- Turns a robot's tool axis from the elbow, running inside a hollow shaft with a 14 mm bore. Datum: the rear face of the gear that drives it; mm.
- Gear hub: 12 mm bore from 0 to 18.2, with a 3 mm cross pin at 5.5.
- Needle bearings for a 12 mm shaft, without inner rings, at 24 to 34 and 503 to 513.
- Front coupling: blind 12 mm bore from 518 to 531, with a 3 mm cross pin at 524.
- Torque peaks at 8.8 N m. Top speed is 4,900 rpm, in both directions.
- An 81:1 reducer follows, so some wind-up is allowed.
- Greased for life; 1,000 wanted each year.

Needles without inner rings roll on the rod itself, so it needs a hard, ground surface at both bearings. C45 bright bar can be induction-hardened there, and that suits a long thin piece, as only the skin is heated.

I keep the rod at 12 mm over its full 529 mm, with no steps: saw, drill, harden, grind. It ends 2 mm short of the coupling's floor. The two 3 mm cross holes are drilled first, and the ends round them stay soft.

At a cross hole about 267 mm³ of torsional section is left, so 8.8 N m gives 33 MPa before the hole's notch effect. The pin takes 8.8 / 0.012 = 730 N on each side. Wind-up is about 1.6°, which the reducer cuts to 0.02° at the tool.

Whirling is the closer limit. With bearings 479 mm apart, the first critical speed is about 6,400 rpm, against 4,900.

The part in build123d (millimetres):

```python
"""Drive rod."""

import math
from typing import NamedTuple
from build123d import *

def on_x(x, y=0, z=0, way=1):
    return Plane((x, y, z), (0, 1, 0), (way, 0, 0))


class Turned(NamedTuple):
    """A turned shape from z = 0: (diameter, z where it ends) for each step outside and inside."""
    outside: tuple
    inside: tuple = ()
    edge: float = 0.5

    @property
    def length(self):
        return self.outside[-1][1]


FOREARM = 1016
CROSS_PIN_D, CROSS_PIN_LENGTH = 3, 20
J6_WHEEL_PIN = 5.5
ELBOW_FRONT = 230
J6_WHEEL_AT = 11
THRUST_BEARING = (12, 21, 5)
ROD_REAR = ELBOW_FRONT + J6_WHEEL_AT - FOREARM
TUBE_FRONT = -262
ROD_SPIGOT = 11
ROD_COUPLING_PIN = 6
ROD_COUPLING_FROM = TUBE_FRONT + THRUST_BEARING[2] - ROD_REAR
DRIVE_ROD = Turned(((12, ROD_COUPLING_FROM + ROD_SPIGOT),), edge=0.4)
ROD_PINS = (J6_WHEEL_PIN, ROD_COUPLING_FROM + ROD_COUPLING_PIN)
CUT = Mode.SUBTRACT


def rounded_corners(points):
    """For each corner of an outline: the point itself, or the start, middle and end of its arc."""
    for before, corner, after in zip((points[-1], *points), points, (*points[1:], points[0])):
        here, radius = Vector(corner[:2]), corner[2] if len(corner) > 2 else 0
        if not radius:
            yield (here,)
            continue
        back, on = (Vector(before[:2]) - here).normalized(), (Vector(after[:2]) - here).normalized()
        half = math.radians(back.get_angle(on)) / 2
        yield here + back * (radius / math.tan(half)), here + (back + on).normalized() * (radius / math.sin(half) - radius), here + on * (radius / math.tan(half))


def outline(points, plane=Plane.XY):
    bends = list(rounded_corners(points))
    with BuildSketch(plane) as sketch:
        with BuildLine():
            for bend, following in zip(bends, bends[1:] + bends[:1]):
                if len(bend) == 3:
                    ThreePointArc(*bend)
                if (bend[-1] - following[0]).length > 1e-6:
                    Line(bend[-1], following[0])
        make_face()
    return sketch.sketch


def spin(profile, plane=Plane.XY, mode=Mode.ADD):
    """Revolves an outline of (radius, height, corner radius) about the plane's normal."""
    revolve(outline(profile, Plane(plane.origin, plane.x_dir, -plane.y_dir)), Axis(plane.origin, plane.z_dir), mode=mode)


def to_axis(profile):
    return ((0, profile[0][1]), *profile, (0, profile[-1][1]))


def disc(d, low, high, plane=Plane.XY, mode=Mode.ADD, draft=0):
    spin(to_axis(((d / 2 + (high - low) * math.tan(math.radians(draft)), low), (d / 2, high))), plane, mode)


def stepped(steps, edge, side):
    """The (radius, z) line of turned steps, with a chamfer on each standing edge; side is 1 outside and -1 inside."""
    line, start = [], 0
    for k, (d, end) in enumerate(steps):
        r = d / 2
        free_start = k == 0 or side * (d - steps[k - 1][0]) > 2 * edge
        free_end = k == len(steps) - 1 or side * (d - steps[k + 1][0]) > 2 * edge
        line += [(r - side * edge, start), (r, start + edge)] if free_start else [(r, start)]
        line += [(r, end - edge), (r - side * edge, end)] if free_end else [(r, end)]
        start = end
    return line


def turn(shape, plane=Plane.XY):
    inside = stepped(shape.inside, shape.edge, -1) or [(0, 0), (0, shape.length)]
    spin((*stepped(shape.outside, shape.edge, 1), *inside[::-1]), plane)


def cross_hole(z):
    disc(CROSS_PIN_D, -CROSS_PIN_LENGTH / 2 - 1, CROSS_PIN_LENGTH / 2 + 1, on_x(0, z=z), CUT)


with BuildPart() as rod:
    turn(DRIVE_ROD)
    for z in ROD_PINS:
        cross_hole(z)

result = rod.part
```
